This piece takes a robot joint's torque from its gear to the next link: 150 N m at peak, with about 110 N m of bending. Measure outwards from the gear's face. The gear's ring is 84 mm across, with twelve M4 threads on a 74 mm circle, which start 11 mm behind its face. A 37 × 7 mm shaft bearing lies at 0 to 7 mm and must float on a spring washer 2 mm high. A hollow axle, 19.04 mm across, is pressed in at 9 to 15 mm; a cable bush snaps into a 16 mm hole, 1 mm deep, beyond it. At 14 mm is the seam with the link, a lip of 92 mm outside and 82 mm inside. It has sixteen V cavities with 30° flanks, 5.5 mm wide at the seam, one of them 3 mm wider. A V clamp with 30° faces, 88 mm in bore and 11 mm wide, grips both lips from 3 mm either side of the seam. Everything turns inside a 107 mm mouth. 18,000 a year.

Every interface but the teeth and screw holes is round about one axis, so I turn the piece from bar, then mill the teeth and drill the holes. 7075-T6 gives the small teeth and the thin clamp lip their strength; anodising follows.

A 2 mm deep pilot centres the flange on the gear ring. The web behind it is 6 mm thick, and a well between 46 and 82 mm across takes the screw heads. At 150 N m the twelve screws must hold 150/0.037 = 4.1 kN by friction, or about 2.3 kN of preload each at a friction of 0.15.

The hub is 46 mm across, which leaves 4.5 mm round the bearing. Its seat is 9 mm deep, for bearing and washer, with 0.01 mm of radial play so that the bearing can float.

Fifteen teeth carry 230 N each. The sixteenth is only 2 mm wider than the rest, so it stands clear in its cavity and just clocks the seam.

The part in build123d (millimetres):

```python
"""Large output flange. z = 0 lies where the joint's axes cross: the gear's face is at z = -52, and outwards is -z.

The sizes of the motor, brake, encoders, boards and spigot below do not shape this piece.
"""

import functools
import math
from build123d import *

RATIO = 101
EFFICIENCY = 0.72
SLIP = 0.015
BEARING_PLAY = 0.01
RING_STRETCH = 0.4
LEAD = 0.5
CLEAR = {3: 3.4, 4: 4.5, 5: 5.5, 6: 6.6, 8: 8.5}
FLANK = 30
LIP_R, NECK_R, LIP_BORE_R, LIP_LAND, LIP_GAP, SHOULDER = 46, 43.5, 41, 3, 0.15, 6
TEETH, TOOTH_APEX, TOOTH_HEIGHT = 16, 1.6, 1.2
KEY_TOOTH = 2
CLAMP_R = 56.5
SPIGOT_R = 33
SPIGOT_BORE_R = 27
SUNK_ANGLES, PLAIN_ANGLES = (0, 180), (50, 115, 245, 310)  # uneven, so that the holes meet one way only
WEAR_T = 1
SHIELD_T = 4
PILOT = 1.5
BOARD_T = 1.6
PLATE_T = 1.5
LOW_POST = 18
MID_POST = 6
TOP_POST = 10
STAR_T = 1.5
STAR_LIFT = 0.6
SHIM_T = 0.5
PRELOAD_H = 2
READER_T = 0.9
READER_OUT = 0.5  # the motor's reader lies outside its ring's rim, where the field turns in the chip's plane: 33 mT radial, 39 tangential
TRACK_SPACING = 3.6  # iC-MU and iC-MU150 have two rows of Hall sensors so far apart, one to each side of the chip's centre: the outer reads the master track, the inner the nonius track
NONIUS_GAP = 0.4
POLE_RING_T = 3
NONIUS_T = 1.3
MAIN_WIRES = 6
MAIN_PINS = ["BUS_A", *["+48V"] * MAIN_WIRES, "BUS_B", *["GND"] * MAIN_WIRES]


class Size:
    """One size of joint. Its frame: origin where the axes cross, z toward the cap, x toward the side port."""

    def __init__(s, **sizes):
        vars(s).update(sizes)
        s.mouth = s.ring_w / 2 + WEAR_T - s.seam
        s.gear_seat = s.gear_face + s.gear_l
        s.bolt_face = s.gear_seat - s.brim_t - s.race_w
        s.seal_top = s.floor - 2
        s.shield_top = s.deck + SHIELD_T
        s.rear_bearing = s.shield_top - PILOT - s.bearing_w
        s.front_bearing = s.gear_face - s.bearing_w
        s.axle_foot = s.hub_end + 1
        s.bush_r = s.axle_bore_r - 0.5
        s.star = s.shield_top + STAR_LIFT
        s.shim = s.star + STAR_T + s.wave_h
        s.clip = s.shim + SHIM_T
        s.shaft_end = s.clip + s.clip_t + 3.5
        s.tail = s.shaft_end + 0.7
        s.board = s.shield_top + LOW_POST
        s.pole_ring = s.board - READER_T - s.reader_gap - POLE_RING_T
        s.reader = polar(s.pole_r + READER_OUT, s.reader_angle)
        s.nonius = s.board - READER_T - NONIUS_GAP - NONIUS_T
        s.master_track_r = s.pole_pairs * s.pole_length / math.pi  # the reader's pole length holds on this track
        s.nonius_track_r = s.master_track_r - TRACK_SPACING
        s.between_tracks = round(s.master_track_r - TRACK_SPACING / 2, 1)  # radius of the reader's centre, and of the middle of the disc's face
        s.axle_top = s.board + BOARD_T + 3.8
        s.shaft_screws, s.axle_screws = s.shaft_end - 1.4, s.board + BOARD_T + 2
        s.peg_top = s.board - LEAD
        s.pegs = [polar(s.star_r + 3.7, way * s.peg_angle) for way in (1, -1)]
        s.plate = s.board + BOARD_T + MID_POST
        s.cap_floor = s.plate + PLATE_T + TOP_POST
        s.rated = min(s.average, math.floor(s.torque * RATIO * EFFICIENCY))  # what the gear bears and the motor gives without end
        s.posts = [polar(s.post_r, a) for a in s.post_angles]
        s.pin = polar(s.pin_r, s.pin_angle)
        s.rim = Plane((0, 0, s.rim_z), x_dir=(1, 0, tan(s.rim_slope)), z_dir=(-tan(s.rim_slope), 0, 1))


def tan(degrees):
    return math.tan(math.radians(degrees))


def polar(r, degrees):
    return r * math.cos(math.radians(degrees)), r * math.sin(math.radians(degrees))


LARGE = Size(
    name="Large", r=58, port_r=57.5, blend=3, seam=66, ring_w=12, ring_r=58, ring_bore_r=CLAMP_R - RING_STRETCH,
    rim_z=44.5, rim_slope=17, crown=73, cap_taper=3.5, cap_round=10, cap_boss=4.5, cap_screw=12,
    post_r=48, post_angles=(45, 135, 225, 315),
    gear=25, gear_r=55, gear_face=-52, gear_l=33, brim_t=3, brim_r=46, race_w=17, roller_d=5, rollers=36,  # gear unit
    spline_r=42, spline_w=11, pitch_r=32, cam_bore_r=14, ball_d=5, average=108, torque=1.5, amps=10, peak=150,
    m=4, bolts=12, bolt_start=0, bolt_r=51, bolt_l=30, out_bolt_r=37, out_bolt_l=25,
    flange_r=LIP_R, flange_t=6, hub_r=23, hub_end=-68, axle_r=10, axle_bore_r=8.5,  # output flange
    room_r=54.3, floor=-12, floor_t=4, sleeve_r=42, deck=21, seal_r=21, seal_w=7, seal_hub_r=25,  # housing
    motor_r=38, motor_bore_r=27.5, rotor_bore_r=21, stack_z=-6, stack=20, overhang=1, coil=4.5, coil_rim=2,  # motor
    journal_r=12.5, bearing_r=18.5, bearing_w=7, inner_ring_r=14.4, land_r=16, shaft_bore_r=10.5, bearing="6805", preload_t=0.5, preload_free=4.1,
    star_r=42, star_hub_r=18, arm_w=8, pin_r=45, pin_angle=180, clip_t=1.2, clip_r=11.95, clip_slot=1.3,  # brake
    wave_w=4, wave_t=0.5, wave_turns=3, wave_h=2, wave_free=3.3, shim_r=17.5,  # its clutch is set to slip at 1.4 to 1.7 N m
    tail_bearing="6704", tail_r=13.5, pole_pairs=64, pole_length=1.28, nonius_reader="iC-MU", bits=20, peg_angle=30,  # output's encoder
    pole_bore_r=33.5, pole_r=37.5, reader_gap=2.6, reader_angle=90,  # motor's encoder
    board_r=52, board_flat=43, eye_r=14, plate_r=52.5, bay_x=11, bay_w=60,  # electronics
    sockets={"J1": (31, -6.5, 0), "J2": (31, 14.5, 0), "J3": (24.5, -25, 180), "J4": (20, 24, 90)}, pad=(-4, -33, 28, 16),
    bus={"J1": [*["+48V"] * MAIN_WIRES, "BUS_A", "FUSED", *["GND"] * MAIN_WIRES, "BUS_B", "FUSED"], "J2": MAIN_PINS}, fuse=6.3,
    tab=-2, wire_gap=(48, 13), loop=22, clip_z=45, clip_bore=5, phases="WWVVUU", phase_wire="AWG18 PTFE", leads={"tie": 41, "motor": 96, "brake": 85, "clip": 33},  # wiring
)
AXLE_STEP = 0.5
UP = (Align.CENTER, Align.CENTER, Align.MIN)
DOWN = (Align.CENTER, Align.CENTER, Align.MAX)


def section(points, plane=Plane.XZ):
    """A closed outline through (radius, height) points; a third number rounds that corner."""
    with BuildSketch(plane) as sketch:
        with BuildLine():
            Polyline(*[p[:2] for p in points], close=True)
        make_face()
        for p in points:
            if len(p) == 3:
                fillet(sketch.vertices().sort_by_distance((p[0], p[1], 0))[0], p[2])
    return sketch.sketch


def band(inner, outer, low, high):
    return section([(inner, low), (outer, low), (outer, high), (inner, high)])


def circle_of(r, count, start=None):
    """Points on a bolt circle, by default half a step off the x axis."""
    return [polar(r, (180 / count if start is None else start) + 360 * k / count) for k in range(count)]


def holes(points, top, d, depth):
    with Locations(*[(x, y, top) for x, y in points]):
        Cylinder(d / 2, abs(depth), align=DOWN if depth > 0 else UP, mode=Mode.SUBTRACT)


def radial(angle, r):
    return Rot(0, 0, angle) * Pos(r, 0, 0) * Rot(0, 90, 0)


def lip(seam, way, face):
    """The outside of a clamp lip, from its face to its shoulder; way: the side of the seam that the piece lies on."""
    root = LIP_LAND + (LIP_R - NECK_R) * tan(FLANK)
    return [(r, seam + way * t) for r, t in ((LIP_R, face), (LIP_R, LIP_LAND), (NECK_R, root), (NECK_R, SHOULDER))]


def tooth_half_width(k, height, key=KEY_TOOTH):
    """At that height over the seam; tooth 0 is the wide key."""
    return (TOOTH_APEX - height) / tan(FLANK) + (key / 2 if k == 0 else 0)


@functools.cache
def vees(key):
    """The sixteen V prisms of a toothed face, pointing to +z from the seam."""
    with BuildPart() as prisms:
        for k in range(TEETH):
            base, top = tooth_half_width(k, -LEAD, key), tooth_half_width(k, TOOTH_APEX, key)
            ridge = [(top, TOOTH_APEX), (-top, TOOTH_APEX)] if top else [(0, TOOTH_APEX)]
            across = Plane.YZ.rotated((0, 0, 360 * k / TEETH)).offset(NECK_R)
            extrude(section([(-base, -LEAD), (base, -LEAD), *ridge], across), amount=3.5, both=True)
    return prisms.part


@functools.cache
def tooth_gaps():
    """What is cut from a lip on the +z side of the seam to leave its teeth."""
    with BuildPart() as gaps:
        revolve(band(LIP_BORE_R - LEAD, LIP_R + LEAD, -TOOTH_HEIGHT - 0.2, LIP_GAP))
        add(vees(KEY_TOOTH).moved(Rot(180, 0, 0)), mode=Mode.SUBTRACT)
    return gaps.part


def spigot_threads(seam):
    with Locations(*[Pos(0, 0, seam) * radial(a, SPIGOT_BORE_R - LEAD) for a in SUNK_ANGLES + PLAIN_ANGLES]):
        Cylinder(1.5, SPIGOT_R - SPIGOT_BORE_R + 1, align=UP, mode=Mode.SUBTRACT)


def seat(r, mouth, floor, inner):
    """A bored seat with its lead-in, from the mouth to the inner edge of its shoulder."""
    return [(r + LEAD, mouth), (r, mouth + math.copysign(LEAD, floor - mouth)), (r, floor), (inner, floor)]


FLANGE_PILOT = 2


def flange_inside(s):
    """From the pilot round the gear's rigid ring, past the seat in which the front bearing floats, to the seat of the axle."""
    top, floor, axle = s.gear_face + FLANGE_PILOT, s.front_bearing - PRELOAD_H, s.axle_r - AXLE_STEP
    return [*seat(s.spline_r + SLIP, top, s.gear_face, 0)[:3], *seat(s.bearing_r + BEARING_PLAY, s.gear_face, floor, 0)[:3],
            *seat(axle, floor, s.axle_foot, s.bush_r), (s.bush_r, s.hub_end)]


def flange_outside(s):
    """From the output face to the gear."""
    if s is LARGE:
        return [*lip(-s.seam, 1, -TOOTH_HEIGHT), (s.flange_r, SHOULDER - s.seam), (s.flange_r, s.gear_face + FLANGE_PILOT)]
    return [(s.flange_r - LEAD, s.hub_end), (s.flange_r, s.hub_end + LEAD), (s.flange_r, s.gear_face + FLANGE_PILOT)]


def flange_well(s):
    """Outer radius and floor of the well that takes the screw heads."""
    return LIP_BORE_R if s is LARGE else SPIGOT_BORE_R, s.gear_face - s.flange_t


s = LARGE

(well, floor), outside = flange_well(s), flange_outside(s)
with BuildPart() as flange:
    revolve(section([*outside, *flange_inside(s), (s.hub_r, s.hub_end), (s.hub_r, floor), (well, floor), (well, outside[0][1])]))
    holes(circle_of(s.out_bolt_r, s.bolts), s.gear_face, CLEAR[s.m], s.flange_t)
    if s is LARGE:
        add(tooth_gaps().moved(Pos(0, 0, -s.seam)), mode=Mode.SUBTRACT)
    else:
        spigot_threads(-s.seam)

result = flange.part
```
